This is the rear wall of a vibrating rail that carries brass bushes, 10 mm in diameter, in single file. Datum: the exit end of the rail's floor, and the carrier plate that the wall stands on. The floor beside it is 407 mm long and 11 mm wide, with its running face 18 mm up.

M4 screws come through the opposite wall and the floor at x = 7, 107, 207, 307 and 383, 4.5 mm up, and must clamp all three together. Strips lie on top, 12 mm above the running face, with M3 screws at x = 13.5, 123.5, 263.5 and 373.5. A light-barrier head with an M4 thread sits at x = 394, 22 mm up. The carrier's own screws, heads 9 mm across, stand 10.5 mm from the wall's running side at x = 163, 248 and 333 and are tightened from above with the wall in place. Bushes enter at x = 407. Annual need: 60.

Bushes rub along this wall all day, so it is stainless flat bar, 8 mm thick, 30 high and 407 long. The height follows from the strips, 12 mm above an 18 mm floor.

The five cross screws end here, so their holes are tapped M4 right through, and this wall acts as the nut that pulls the rail together. The light barrier's head has an M4 thread of its own. Four M3 threads in the top edge, 6.5 mm deep, hold the strips.

The carrier's screw heads reach 2 mm into the wall's thickness. Three grooves, 11 mm wide and 3 deep, run the full height of the outer face, so heads and key pass with the wall fitted, and 5 mm of wall remains.

At the entry the running side flares by 1.2 mm over the last 8 mm, so a bush that arrives slightly off line is led in. The outer edges have a 0.3 mm break where hands touch them.

The part in CadQuery (millimetres):

```python
"""Rear guide. x = 0 lies 248 mm from the exit end, toward the entry; y = 0 is the middle of the thickness, with the running side at -y; z = 0 is on the carrier."""

import math
import cadquery as cq

SHEET_BREAK = 0.3
RAIL_EXIT = -248
RAIL_ENTRY = 159
MOUTH_L = 20
CARRIER_SCREWS = (-85, 0, 85)
FLOOR_H = 18
GUIDE_T, GUIDE_H, GROOVE_W, GROOVE_DEPTH = 8, 30, 11, 3
GUIDE_SEAM_Z, GUIDE_SEAM_DEPTH = 15, 0.5
CROSS_SCREWS, CROSS_SCREW_Z = (-241, -141, -41, 59, 135), 4.5
SENSOR_PORT_Z = 22
QUEUE_SENSOR_X = 146
FLARE_L, FLARE_W, FLARE_Z = 8, 1.2, FLOOR_H - 1  # lead-in where bushes enter the rail
TOP_GUIDE_SCREWS = (-180, -70, 70, 180)
RAIL_MIDDLE = (RAIL_EXIT - MOUTH_L + RAIL_ENTRY) / 2
PITCH = {3: 0.5}
DRILL_POINT, TAP_RUN_OUT = 118, 3  # degrees, pitches


def tapped_hole(m, depth):
    """A blind tapped hole, down from the origin."""
    r, core = m / 2, (m - PITCH[m]) / 2
    floor = depth + TAP_RUN_OUT * PITCH[m]
    tip = floor + core / math.tan(math.radians(DRILL_POINT / 2))
    return (
        cq.Workplane("XZ")
        .polyline([(0, 0), (r, 0), (r, -depth), (core, -depth), (core, -floor), (0, -tip)])
        .close()
        .revolve(360, (0, 0), (0, 1))
        .val()
    )


guide = cq.Workplane("XY", origin=(RAIL_EXIT, 0, 0)).box(
    RAIL_ENTRY - RAIL_EXIT, GUIDE_T, GUIDE_H, centered=(False, True, False)
)

# grooves let the carrier's screws pass
grooves = (
    cq.Workplane("XY")
    .pushPoints([(x, GUIDE_T / 2) for x in CARRIER_SCREWS])
    .box(GROOVE_W, 2 * GROOVE_DEPTH, GUIDE_H, centered=(True, True, False))
)
guide = guide.cut(grooves).faces(">Y").edges().chamfer(SHEET_BREAK)

# a fine V runs along the outer face
seam = (
    cq.Workplane("YZ", origin=(RAIL_EXIT, 0, 0))
    .center(GUIDE_T / 2, GUIDE_SEAM_Z)
    .polygon(4, 2 * GUIDE_SEAM_DEPTH)
    .extrude(RAIL_ENTRY - RAIL_EXIT)
)

flare = (
    cq.Workplane("XY", origin=(RAIL_ENTRY, -GUIDE_T / 2, FLARE_Z))
    .polyline([(-FLARE_L, 0), (0, 0), (0, FLARE_W)])
    .close()
    .extrude(GUIDE_H)
)

cross_holes = (
    cq.Workplane("XZ", origin=(0, GUIDE_T / 2, 0))
    .pushPoints([(x, CROSS_SCREW_Z) for x in CROSS_SCREWS] + [(QUEUE_SENSOR_X, SENSOR_PORT_Z)])
    .circle(4 / 2)
    .extrude(GUIDE_T)
)

edge_hole = tapped_hole(3, 6.5)
edge_holes = (
    cq.Workplane("XY", origin=(RAIL_MIDDLE, 0, GUIDE_H))
    .pushPoints([(x, 0) for x in TOP_GUIDE_SCREWS])
    .eachpoint(lambda loc: edge_hole.moved(loc))
)

result = guide.cut(seam).cut(flare).cut(cross_holes).cut(edge_holes)
```
